This plate carries a hand lever ahead of a table, 100 a year. Datum: the lever's shaft axis, which is horizontal and runs across the table.

Behind it, at 202.5 mm, is the front face of a 25 mm square frame tube whose top is 35 mm above the axis, level with the table's underside. The shaft journal is 13.9 mm. An index plunger, M12 × 1.5 with 7.5 mm of thread, sits at 27 mm radius, 30° below horizontal toward the rear. Its 6 mm pin reaches 13 mm from its shoulder and must enter the drum on the other face by at least 4 mm.

A drum case of 46 mm radius is held by three M5 screws at 38 mm radius, at 30°, 150° and 270°. A cable block, 10 × 15 mm, stands 51 to 61 mm behind the axis, centred 26.4 mm up. Hands may push the knob, 100 mm ahead of the axis, with 100 N any way.

Sideways pushes on the knob decide the section, since the plate is weakest across its thickness. At the frame tube the moment is 100 N × 0.30 m = 30 N m. An arm 25 mm high and 8 mm thick sees about 113 MPa there, half the yield of S235.

Eight millimetres also suits the plunger: it takes all 7.5 mm of thread and still lets the pin stand nearly 5 mm into the drum.

The outline is laser-cut in one piece. A 46 mm radius disc backs the case, a wider part behind it backs the cable block, and the arm then narrows to the tube's own 25 mm height, so it can be welded over its full height. The shaft runs directly in a reamed 14 mm hole, which is enough for a lever moved a few times a day. The M5 screws get 5.5 mm holes.

The part in CadQuery (millimetres):

```python
"""Lever plate, drawn lying flat. The origin is on the shaft's axis, in the face toward the drum; x points to the rear, y up, and z along the shaft toward the drum."""

import math
import cadquery as cq

CLEAR = {3: 3.4, 4: 4.5, 5: 5.5, 6: 6.6, 8: 9, 10: 11, 12: 13}
BAR = 25
TABLE_Z = 1090
TABLE_T = 25
FRAME_TOP = TABLE_Z - TABLE_T
FRAME_CROSS_X = (-295, -217)
LEVER_X = -510
LEVER_Z = 1030
LEVER_PLATE_T = 8
LEVER_CASE_R = 46
LEVER_CASE_TAIL = 50
LEVER_SCREW_R = 38
LEVER_TOP = FRAME_TOP - LEVER_Z
LEVER_SCREW_ANGLES = (30, 150, 270)
INDEX_R = 27
LEVER_JOURNAL = 14


def polar(r, angle):
    return (r * math.cos(math.radians(angle)), r * math.sin(math.radians(angle)))


LEVER_SCREWS = [polar(LEVER_SCREW_R, a) for a in LEVER_SCREW_ANGLES]
INDEX_ANGLE = -30

arm = FRAME_CROSS_X[0] - BAR / 2 - LEVER_X
heel = (LEVER_CASE_TAIL + 16, -20)
neck = (LEVER_CASE_TAIL + 52, LEVER_TOP - BAR)

lever = (
    cq.Workplane("XY")
    .polyline([(0, -20), heel, neck, (arm, LEVER_TOP - BAR), (arm, LEVER_TOP), (0, LEVER_TOP)])
    .close()
    .extrude(-LEVER_PLATE_T)
    .edges("|Z")
    .edges(cq.selectors.NearestToPointSelector((*heel, -LEVER_PLATE_T / 2)))
    .fillet(10)
    .edges("|Z")
    .edges(cq.selectors.NearestToPointSelector((*neck, -LEVER_PLATE_T / 2)))
    .fillet(20)
)

result = (
    cq.Workplane("XY")
    .circle(LEVER_CASE_R)
    .extrude(-LEVER_PLATE_T)
    .union(lever)
    .pushPoints([(0, 0)])
    .hole(LEVER_JOURNAL)
    .pushPoints([polar(INDEX_R, INDEX_ANGLE)])
    .hole(12)  # M12 x 1.5
    .pushPoints(LEVER_SCREWS)
    .hole(CLEAR[5])
)
```
